A tube joins two turning camera heads under water and keeps them in line. At each head it lies in a half-round cradle; this part closes the cradle. Two a year, one per end, in seawater.

Distances are from the tilt axis, and along it from the head's middle.
- The tube's axis is at 41, and its seat is 20 across. The cradle ends at 40.5, is 45 wide and runs from 68 to 86.
- The cradle has two M4 threads, 16.5 either side of the tube, at 77 along the axis.
- At one end the screws are drawn to 1 N m. At the other they press through 9 mm wave washers, with about 400 N in all.
- If one drive stalls, 10 N m passes between the heads, which is 244 N across the tube.
- Everything, screw heads included, swings under a plate at radius 55. The next fixed part starts at 87 along the axis.

The swing decides the height. The tube's seat already reaches 51 from the tilt axis and the plate is at 55, so the back is curved to a radius of 53.5 about that axis. That leaves 2.5 over the tube.

The cap starts at 41.5, 1 from the cradle, so the screws close on the tube and not on the cradle. Drawn to 1 N m, an M4 screw gives about 1 / (0.2 x 0.004) = 1,250 N.

The screw heads sink into 9.5 counterbores with seats at 46, which also take the wave washers. There is 4.5 of metal under each seat. The cap is 17 long in an 18 cradle, so it stays inside it at both ends. The same piece serves the tight end and the sprung end. It is milled from 6061-T6 and hard-coated.

CAD program (FreeCAD, mm):

```python
"""Link cap."""

import math
import FreeCAD as App
import Part
from FreeCAD import Vector

CLEAR = {2: 2.4, 3: 3.4, 4: 4.5, 5: 5.5, 6: 6.6, 8: 9}
RIGHT = Vector(1, 0, 0)
LEFT = Vector(-1, 0, 0)
BOTH = (-1, 1)
HUB_FLAT = 60
LINK_OFFSET = 41
LINK_SEAT_D = 20
FOOT_THICK = 8
FOOT_R = 53.5
FOOT_TOP = HUB_FLAT + FOOT_THICK
CRADLE_HALF, CRADLE_LENGTH, CRADLE_SPLIT, LINK_CAP_LENGTH, LINK_CAP_SEAT, WAVE_WASHER_D = 22.5, 18, 1, 17, 46, 9
CRADLE_SCREWS = [(s * 16.5, FOOT_TOP + CRADLE_LENGTH / 2) for s in BOTH]  # y, z


def drill(shape, points, d, depth, way):
    return shape.cut([Part.makeCylinder(d / 2, depth, p, way) for p in points])


def clamp_screws(x):
    return [Vector(x, y, z) for y, z in CRADLE_SCREWS]


start = LINK_OFFSET + CRADLE_SPLIT / 2
side = math.sqrt(FOOT_R**2 - CRADLE_HALF**2)
seat = math.sqrt((LINK_SEAT_D / 2) ** 2 - (CRADLE_SPLIT / 2) ** 2)
bottom = CRADLE_SCREWS[0][1] - LINK_CAP_LENGTH / 2

a = Vector(start, -seat, bottom)
b = Vector(start, -CRADLE_HALF, bottom)
c = Vector(side, -CRADLE_HALF, bottom)
d = Vector(side, CRADLE_HALF, bottom)
e = Vector(start, CRADLE_HALF, bottom)
f = Vector(start, seat, bottom)
plan = Part.Wire([
    Part.LineSegment(a, b).toShape(),
    Part.LineSegment(b, c).toShape(),
    Part.Arc(c, Vector(FOOT_R, 0, bottom), d).toShape(),
    Part.LineSegment(d, e).toShape(),
    Part.LineSegment(e, f).toShape(),
    Part.Arc(f, Vector(LINK_OFFSET + LINK_SEAT_D / 2, 0, bottom), a).toShape(),
])

part = Part.Face(plan).extrude(Vector(0, 0, LINK_CAP_LENGTH))
part = drill(part, clamp_screws(LINK_CAP_SEAT), CLEAR[4], LINK_CAP_SEAT - LINK_OFFSET, LEFT)
part = drill(part, clamp_screws(LINK_CAP_SEAT), WAVE_WASHER_D + 0.5, FOOT_R - LINK_CAP_SEAT, RIGHT)

result = part
Part.show(result)
```
